- One of two parallel rails that carry an oil transformer above its leak tray. The transformer slides in along them from the side of the station.
- The tray measures 2,034 x 1,554 mm inside and is 157 mm deep. With both rails in it, it must still hold the tank's whole 473 litres.
- The rails lie along the tray, their centre lines 330 mm either side of its middle, and are welded to its floor.
- Two skids, each 100 mm wide, cross the rails 330 mm either side of the middle. An M16 bolt goes through each crossing, and its head must be reached from the rail's outer side.
- The transformer has to be lifted over the tray's edge, by as little as possible.
- Load: 1,950 kg with the tray (estimated), so 4.8 kN at each crossing.
- One rail also takes an earth boss, 35 mm across, on top, 720 mm from the middle.
- 400 a year, two in each station.

The tray's volume decides the section. Empty, it holds 2,034 × 1,554 × 157 mm = 496 litres. Two closed tubes of this size would displace 33 litres and leave 464, less than the tank's 473. An open channel displaces only its own steel, 2.9 litres a rail, so 490 remain.

I take S235 channel, 140 x 60 x 6 mm, stood on its flange. At 140 mm its top comes within 17 mm of the tray's edge, which keeps the lift small. Under a skid the web carries 4,780/(100 × 6) = 8 MPa.

The open side faces outward, and the bolts' heads go in there, under the top flange. The two holes are 18 mm for M16.

A length of 1,940 mm leaves 47 mm at each end, through which leaked oil spreads to the whole tray. Sawing and two drilled holes finish the part.

The model, in build123d:

```python
"""Transformer rail. Its origin lies under the rail's own middle, with the open side toward +Y; the tray's middle is at y = -330."""

from build123d import *

CLEAR = {5: 5.5, 6: 6.6, 8: 9, 10: 11, 12: 13.5, 16: 18}
RAIL_GAUGE = 660
TRAY_RAIL = (140, 60, 6)
TRAY_RAIL_L = 1940
CUT = Mode.SUBTRACT
X, Y, Z = Vector(1, 0, 0), Vector(0, 1, 0), Vector(0, 0, 1)


def facing(point, z_dir, x_dir=None):
    """A place at a point, with its z axis along z_dir."""
    z_dir = Vector(z_dir)
    return Location(Plane(origin=point, x_dir=x_dir or (Y if abs(z_dir.X) > 0.1 else X), z_dir=z_dir))


def outline(points):
    return Face(Wire.make_polygon([Vector(*p) for p in points]))


def channel(height, width, wall):
    """Rolled channel section, its back on x = 0 and its foot on y = 0."""
    return outline([(0, 0), (width, 0), (width, wall), (wall, wall), (wall, height - wall), (width, height - wall), (width, height), (0, height)])


def run(section, axis, start, end, mode=Mode.ADD):
    """Extrudes a section along an axis. Its points are (y, z) for X, (x, z) for Y and (x, y) for Z."""
    plane = Plane.YZ if axis is X else Plane.XZ if axis is Y else Plane.XY
    extrude(Pos(axis * start) * (plane * section), amount=end - start, dir=axis, mode=mode)


def holes(points, d, axis=Z, length=20, mode=CUT):
    """Round holes along an axis, each centred on its point."""
    with Locations(*[facing(p, axis) for p in points]):
        Cylinder(d / 2, length, mode=mode)


def both(half):
    return -half, half


height, width, _ = TRAY_RAIL
with BuildPart() as part:
    run(Pos(-width / 2, 0) * channel(*TRAY_RAIL), X, *both(TRAY_RAIL_L / 2))
    holes([(x, 0, height) for x in both(RAIL_GAUGE / 2)], CLEAR[16])

result = part.part
```
